- Carries motor, belt and pinion as one unit that a spring swings into a rack.
- Datum: pinion axis (0, 0); x points away from the motor, y toward the rack, whose pitch line is at y = 12.
- Pinion housing: 32 mm pilot, three M4 on a 41 mm circle.
- NEMA 23 motor at (−56.8, 0): 38.1 mm pilot, four M5 on a 47.14 mm square, ±2 mm for belt tension.
- Pivot: an 11 mm press-in bush at (−102, 12). Swing from 1° past mesh to 4° out.
- Fixed 8 mm pins at (−78, 44) and (0, 40); 9.1 mm between their seats and heads.
- A 13 mm coil spring pushes toward −y at (−144, 43.5) with 279 N.
- A guard screws on at y = −31, with M4 at x = −45 and 10.
- Rack thrust 235 N peak, 86 N separating.
- Grit, splashes. 180 a year.

The spring acts 42 mm from the pivot and the pinion 102 mm, so 279 N becomes 115 N of mesh force, more than the 86 N that separates the teeth.

The outline is laser-cut from 9.53 mm aluminium 6061. The plate is then faced to 9 mm, which leaves 0.1 mm under the pins' heads: free to swing, but hardly able to tilt. The bores and slots are milled in the same set-up, so pinion, pivot and faces stay true to each other.

Both pins run in slots set square to their line from the pivot. The first, 8.2 mm wide, ends the swing at 4°. The second is 8.6 mm wide and only keeps the plate flat; it sits in an ear beside the pinion, where the thrust would tilt the plate.

The motor's pilot and screws have slots with 4 mm of slide. M4 threads in the edges take the guard and a screw whose head centres the spring.

The part in FreeCAD (millimetres):

```python
"""Drive plate. It swings about the pivot, held flat there, at the stop pin and at the guide pin over the pinion; the motor slides in its slots to tension the belt."""

import math
import FreeCAD as App
import Part
from FreeCAD import Vector

PITCH = {2: 0.4, 3: 0.5, 4: 0.7, 5: 0.8, 6: 1, 8: 1.25, 12: 1.75}  # ISO coarse threads
CLEAR = {2: 2.3, 3: 3.4, 4: 4.5, 5: 5.5, 6: 6.6, 8: 9}  # clearance holes
LEAD_IN = 0.4
MOTOR_S = 56.4
MOTOR_HOLES = 47.14
MOTOR_PILOT = 38.1
BELT_CENTRES = 56.76
BUSH_D = 11
PIVOT_D = 8
DRIVE_T = 9  # faced, so that the plate swings free under the shoulder screws' heads
PIVOT, STOP_PIN, GUIDE_PIN, SWING, SWING_SPARE = (-102, 12), (-78, 44), (0, 40), 4, 1  # degrees out of mesh, and past it
DRIVE_HALF, NOSE_R, BELT_SLIDE, TAIL_W, GUIDE_EAR, GUIDE_EAR_TOP = 31, 12, 2, 16, 11, 56
GUARD_SCREWS = (-45, 10)
SPRING_U = -144
SPRING_V = 43.5
HOUSING_D = 32
HOUSING_PCD = 41
EY, EZ = Vector(0, 1, 0), Vector(0, 0, 1)
SIGNS = (-1, 1)


def square(x, y, side):
    return [(x + a * side / 2, y + b * side / 2) for a in SIGNS for b in SIGNS]


def polar(radius, angles):
    return [(radius * math.cos(math.radians(a)), radius * math.sin(math.radians(a))) for a in angles]


def outline(points, radius):
    """A polygon with rounded corners; a point's third number is a radius of its own."""
    corners = []
    for i, p in enumerate(points):
        r = p[2] if len(p) > 2 else radius
        before, after = points[i - 1], points[(i + 1) % len(points)]
        corner = Vector(p[0], p[1], 0)
        a = (Vector(before[0], before[1], 0) - corner).normalize()
        b = (Vector(after[0], after[1], 0) - corner).normalize()
        half = a.getAngle(b) / 2
        reach = r / math.tan(half)
        middle = corner + (a + b).normalize() * (r / math.sin(half) - r)
        corners.append((corner + a * reach, middle, corner + b * reach))
    edges = []
    for i, (start, middle, end) in enumerate(corners):
        edges.append(Part.Arc(start, middle, end).toShape())
        edges.append(Part.LineSegment(end, corners[(i + 1) % len(corners)][0]).toShape())
    return Part.Face(Part.Wire(edges))


def slot(centre, separation, width, angle=0):
    """A slot through the plate, with its length between the arcs' centres."""
    a, r = separation / 2, width / 2
    wire = Part.Wire([
        Part.LineSegment(Vector(-a, -r, 0), Vector(a, -r, 0)).toShape(),
        Part.Arc(Vector(a, -r, 0), Vector(a + r, 0, 0), Vector(a, r, 0)).toShape(),
        Part.LineSegment(Vector(a, r, 0), Vector(-a, r, 0)).toShape(),
        Part.Arc(Vector(-a, r, 0), Vector(-a - r, 0, 0), Vector(-a, -r, 0)).toShape(),
    ])
    solid = Part.Face(wire).extrude(EZ * DRIVE_T)
    solid.Placement = App.Placement(centre, App.Rotation(EZ, angle))
    return solid


def bore(points, d):
    """Holes through the plate."""
    return [Part.makeCylinder(d / 2, DRIVE_T, Vector(x, y, 0)) for x, y in points]


def tapped(origin, inward, size, depth):
    """A blind thread, drilled three pitches deeper."""
    return [
        Part.makeCylinder(size / 2, depth, origin, inward),
        Part.makeCylinder(round(size - PITCH[size], 1) / 2, depth + 3 * PITCH[size], origin, inward),
    ]


def lead_in(x, y, d):
    """Chamfers at both ends of a hole."""
    return [
        Part.makeCone(d / 2, d / 2 + LEAD_IN, LEAD_IN, Vector(x, y, DRIVE_T - LEAD_IN)),
        Part.makeCone(d / 2 + LEAD_IN, d / 2, LEAD_IN, Vector(x, y, 0)),
    ]


HOUSING_HOLES = polar(HOUSING_PCD / 2, (0, 120, 240))
MOTOR_SCREWS = square(-BELT_CENTRES, 0, MOTOR_HOLES)

h, back, tail = DRIVE_HALF, -BELT_CENTRES - MOTOR_S / 2, SPRING_U - TAIL_W / 2
crown = STOP_PIN[1] + 11
flat = outline([(h, -h, NOSE_R), (h, h, NOSE_R), (GUIDE_EAR, h), (GUIDE_EAR, GUIDE_EAR_TOP), (-GUIDE_EAR, GUIDE_EAR_TOP), (-GUIDE_EAR, h), (STOP_PIN[0] + 18, h), (STOP_PIN[0] + 8, crown),
                (STOP_PIN[0] - 14, crown), (STOP_PIN[0] - 26, SPRING_V), (tail, SPRING_V, 3), (tail, SPRING_V - TAIL_W - 4), (PIVOT[0] - 6, -8), (back - 6, -h)], 7)
piece = flat.extrude(EZ * DRIVE_T)

cuts = [slot(Vector(-BELT_CENTRES, 0, 0), 2 * BELT_SLIDE, MOTOR_PILOT + 0.2)]
cuts += [slot(Vector(x, y, 0), 2 * BELT_SLIDE, CLEAR[5]) for x, y in MOTOR_SCREWS]
for pin, play, spare in ((STOP_PIN, 0.2, -0.2), (GUIDE_PIN, 0.6, 0)):  # they let the spring press the pinion home; the first ends the swing
    slide = EZ.cross(Vector(*pin, 0) - Vector(*PIVOT, 0)) * math.radians(1)
    cuts.append(slot(Vector(*pin, 0) + slide * ((SWING - SWING_SPARE) / 2), slide.Length * (SWING + SWING_SPARE) + spare,
                     PIVOT_D + play, math.degrees(math.atan2(slide.y, slide.x))))
for at, d in (((0, 0), HOUSING_D), (PIVOT, BUSH_D)):
    cuts += bore([at], d)
    cuts += lead_in(*at, d)
cuts += bore(HOUSING_HOLES, 4)
cuts += tapped(Vector(SPRING_U, SPRING_V, DRIVE_T / 2), -EY, 4, 10)
for u in GUARD_SCREWS:
    cuts += tapped(Vector(u, -h, DRIVE_T / 2), EY, 4, 10)

for tool in cuts:
    piece = piece.cut(tool)

result = piece
Part.show(result)
```
